Eight of these, stacked, form the stator core of a nine-tooth, twelve-pole outrunner for a racing quadcopter; with four motors a craft, that makes 96,000 a year. About the motor's axis, the core slides over a 4.96 mm tube with a flat 2.33 mm from the axis, which must fix its angle, and magnets whose inner faces lie on an 11.3 mm circle turn round it. It has 3 mm of height. Each tooth carries twelve turns of 0.25 mm enamelled wire, wound in place over a 0.1 mm insulating coat. At 33,000 rpm the field goes through 3,300 cycles a second.

At 3,300 Hz a solid core would overheat from eddy currents, so the core is stacked from 0.35 mm electrical steel, 2.8 mm high in all. Thinner sheet would lose less but cost more and need more pieces. The yearly number pays for a progressive die.

An 11 mm outside diameter leaves a 0.15 mm air gap. The teeth are 1 mm wide. The yoke is 0.6 mm wide, enough because each tooth's flux splits two ways there. Shoes 0.5 mm deep spread toward the magnets and keep the wire in. The 0.9 mm slot mouths still leave 0.7 mm after coating, so the 0.25 mm wire passes easily.

The 5 mm bore has a flat 2.35 mm from the axis, which lines the sheets up for bonding and then clocks the core on its tube. The corners of teeth and slots are rounded by 0.18 mm.

The model, in build123d:

```python
"""Lamination."""

import functools
from build123d import *

TEETH, STATOR_D, STATOR_BORE, YOKE_D, TOOTH_W, SHOE_T, SLOT_MOUTH = 9, 11, 5, 6.2, 1, 0.5, 0.9
STATOR_FLAT = 2.35  # from the axis: it lines up the sheets, and clocks the stator on its base
SHEET_T = 0.35
SHEET_CORNER = 0.18


@functools.cache
def lamination_face():
    """The star of teeth, without its bore."""
    with BuildSketch(mode=Mode.PRIVATE) as sheet:
        Circle(STATOR_D / 2)
        Circle(STATOR_D / 2 - SHOE_T, mode=Mode.SUBTRACT)
        with PolarLocations(STATOR_D / 2, TEETH, start_angle=180 / TEETH):
            Rectangle(4 * SHOE_T, SLOT_MOUTH, mode=Mode.SUBTRACT)
        Circle(YOKE_D / 2)
        with PolarLocations(0, TEETH):
            Rectangle((STATOR_D - SHOE_T) / 2, TOOTH_W, align=(Align.MIN, Align.CENTER))
        fillet(sheet.vertices(), SHEET_CORNER)
    return sheet.face()


face = lamination_face()
with BuildPart() as lamination:
    extrude(face, amount=SHEET_T, dir=(0, 0, 1))
    with BuildSketch():
        Circle(STATOR_BORE / 2)
        with Locations((STATOR_FLAT, 0)):
            Rectangle(1, STATOR_BORE, align=(Align.MIN, Align.CENTER), mode=Mode.SUBTRACT)
    extrude(amount=SHEET_T, mode=Mode.SUBTRACT)

result = lamination.part
```
